- Fills the flank just ahead of the pressure pod in a 600 m underwater vehicle, for lift. 48 a year.
- Datum: hull axis; y outboard, z up.
- Skin: flank arc R 178 about y 202, z 0; crown R 832, top at z 210. Angles below are about that flank centre.
- Lengthwise room: 173, of which nuts and washers take 14.
- Two M10 studs run fore and aft at y 250, z ±70.
- Rails 30 × 30, edges rounded 3, at ±35°, outer faces at radius 172.
- Sonar lead at −20°, radius 135, fitted from outside. A casing drain lies just aft of the room, at −65°.
- Pod connectors and leads: within 150 of y 0, z 18. Outside that, one lead runs aft at y 62, z 180 and one at y 40, z −148, one drops to y 52, z −150, and the sonar lead crosses outboard in the length that the nuts take.
- An arm's oil hose, 8 thick, runs aft and down through the room, from y 98, z −100 to y 150, z −169. It enters an arm recess that begins behind the room and reaches out to y 198 and up to z −110.
- From above, a hand must pass beside the spine, whose edge is at y 45.

Every neighbour takes a bite out of this block, but all the bites run fore and aft. It can therefore be one flat outline, routed straight through a slab of syntactic foam. At 0.38 g/cm³ each litre lifts 0.645 kg.

Thickness is the free choice. After the nuts, 159 of length is left. Two layers of 78.6 fill 157 of it, and both are the same piece.

The outline keeps 7 under the skin. Above the pod's axis it starts at y 145, which leaves a slot 100 wide for the hand. Lower down it comes in to 114, outside a 151.5 radius round the connectors. The arm recess is carried on through the block, at y 198, z −110 with a 25 radius, and lets the hose pass.

Rail notches have 0.8 play on each side. A 20 wide slot, open to the outside, lets the sonar lead be laid in. Two 10.5 holes slide over the studs, which clamp the whole row, so the block needs no fixing of its own.

The part in CadQuery (millimetres):

```python
"""Front flank foam."""

import math
import cadquery as cq

HALF_W, HALF_H, CROWN = 380, 210, 18  # four-arc oval; the crown arc spans 18 degrees to each side
WALL = 5.5
RAIL_ANGLE, DRAIN_ANGLE, SCAN_ANGLE = 35, 65, 20  # round the flank, from the horizontal
RIB_GAP = 0.5
RAIL = 30
RAIL_FACE = 172
BAR_T = 16
KEEL_TOP = -157
SCAN_WAY_R = 135
FOAM_GAP = 7
FOAM_IN = 114
FOAM_CORNER = 10
STUD_Y = 250
STUD_Z = 70
FRONT_FOAM_T = 78.6
HAND_Y = 145
POD_Z = 18
POD_D = 300
ARM_Z = KEEL_TOP - BAR_T / 2
BAY_W = 388
SIDES = (-1, 1)


def sin(degrees):
    return math.sin(math.radians(degrees))


def cos(degrees):
    return math.cos(math.radians(degrees))


FLANK_R = HALF_W - (HALF_W - HALF_H) * sin(CROWN) / (sin(CROWN) + cos(CROWN) - 1)
FLANK_Y = HALF_W - FLANK_R
RIB_R = FLANK_R - WALL - RIB_GAP


def on_rib(angle, r):
    """Point of a rib, at a radius about the flank's centre."""
    return math.copysign(FLANK_Y, cos(angle)) + r * cos(angle), r * sin(angle)


def rib_outline(depth):
    """The middle section on the XY plane, x across the hull and y up."""
    a, r, h = 90 - CROWN, FLANK_R - depth, HALF_H - depth
    return (
        cq.Workplane("XY")
        .moveTo(*on_rib(-a, r))
        .threePointArc(on_rib(0, r), on_rib(a, r))
        .threePointArc((0, h), on_rib(180 - a, r))
        .threePointArc(on_rib(180, r), on_rib(180 + a, r))
        .threePointArc((0, -h), on_rib(-a, r))
        .close()
    )


def rounded_block(width, height, radius):
    return (
        cq.Workplane("XY")
        .box(width, height, thick, centered=(True, True, False))
        .edges("|Z")
        .fillet(radius)
    )


STUDS = [(STUD_Y, t * STUD_Z) for t in SIDES]
FOAM_HOLE = 10.5
thick = FRONT_FOAM_T

# Seen along the hull, from its axis: x is the brief's y (outboard) and y its z (up).
block = rib_outline(FOAM_GAP).extrude(thick)

lower = cq.Workplane("XY").moveTo(FOAM_IN, POD_Z).rect(-2 * HALF_W, -HALF_W, centered=False).extrude(thick)
upper = cq.Workplane("XY").moveTo(HAND_Y, POD_Z).rect(-2 * HALF_W, HALF_W, centered=False).extrude(thick)
pod = cq.Workplane("XY").moveTo(0, POD_Z).circle(POD_D / 2 + 1.5).extrude(thick)
block = block.cut(lower).cut(upper).cut(pod)

# room for the arm's hose
arm = rounded_block(200, 200, 25).translate((BAY_W / 2 + 4 - 100, ARM_Z + 55 - 100, 0))
block = block.cut(arm)

# room for the sonar lead
scan = (
    cq.Workplane("XY")
    .moveTo(*on_rib(-SCAN_ANGLE, RIB_R))
    .slot2D(2 * (RIB_R - SCAN_WAY_R) + 2 * FOAM_CORNER, 2 * FOAM_CORNER, -SCAN_ANGLE)
    .extrude(thick)
)
block = block.cut(scan)

for angle in (RAIL_ANGLE, -RAIL_ANGLE):
    rail = (
        rounded_block(2 * RAIL + 10, RAIL + 1.6, FOAM_CORNER)
        .rotate((0, 0, 0), (0, 0, 1), angle)
        .translate((*on_rib(angle, RAIL_FACE), 0))
    )
    block = block.cut(rail)

drain = cq.Workplane("XY").moveTo(*on_rib(-DRAIN_ANGLE, RIB_R)).circle(11).extrude(thick)
holes = cq.Workplane("XY").pushPoints(STUDS).circle(FOAM_HOLE / 2).extrude(thick)

result = block.cut(drain).cut(holes)
```
